A pinion on a welding positioner turns inside a rolled guard, and the guard's inner end needs closing against fingers and spatter. All positions are from the pinion shaft's axis.

- Guard: 70 mm inside radius, 4 mm wall, open over 122° on the side where the gear sector enters.
- Two pads with M6 threads, flush with the guard's end, each 30 mm square. Their centres are 89 mm from the axis, one straight to the rear and one straight down.
- A 48 mm shaft turns through the closure.
- The end must open fully: a boring bar passes through the guard while the frame is machined.
- The gear sector moves 6 mm inside the guard's end plane, on the pinion's side. Toward the sector's centre, a swinging cradle comes within 93 mm of the axis.
- 40 needed a year.

Since a boring bar has to pass first, the closure is a loose plate held by two screws. It is laser-cut S235, 4 mm thick and painted, flat so that nothing stands toward the moving sector.

The disc has a 74 mm radius, the guard's outside, so it covers the wall and also the open mouth where the rolled guard is missing. On the cradle's side that leaves 19 mm. Two round-ended lugs, 30 mm wide like the pads, run out to the threads and carry 6.6 mm holes. The 54 mm centre hole leaves 3 mm round the turning shaft: no rubbing if the guard is welded slightly off, and too narrow for a finger.

The model, in OpenSCAD:

```openscad
// Guard plate.

$fn = 192;

function polar(radius, angle) = [radius * cos(angle), radius * sin(angle)];

clear_m6 = 6.6;

// round the pinion, open toward the sector
guard_r = 70;
guard_t = 4;
guard_hole = 54;

lug_side = 30;
guard_lugs = [for (angle = [0, -90]) polar(guard_r + guard_t + lug_side / 2, angle)];  // the plate is screwed on here once the frame is bored


// Round holes, to be cut from a profile.
module holes(places, d) {
    for (place = places)
        translate(place)
            circle(d = d);
}

module plate() {
    linear_extrude(guard_t)
        difference() {
            union() {
                circle(guard_r + guard_t);
                for (lug = guard_lugs)
                    hull() {
                        circle(d = lug_side);
                        translate(lug)
                            circle(d = lug_side);
                    }
            }
            holes([[0, 0]], guard_hole);
            holes(guard_lugs, clear_m6);
        }
}

plate();
```
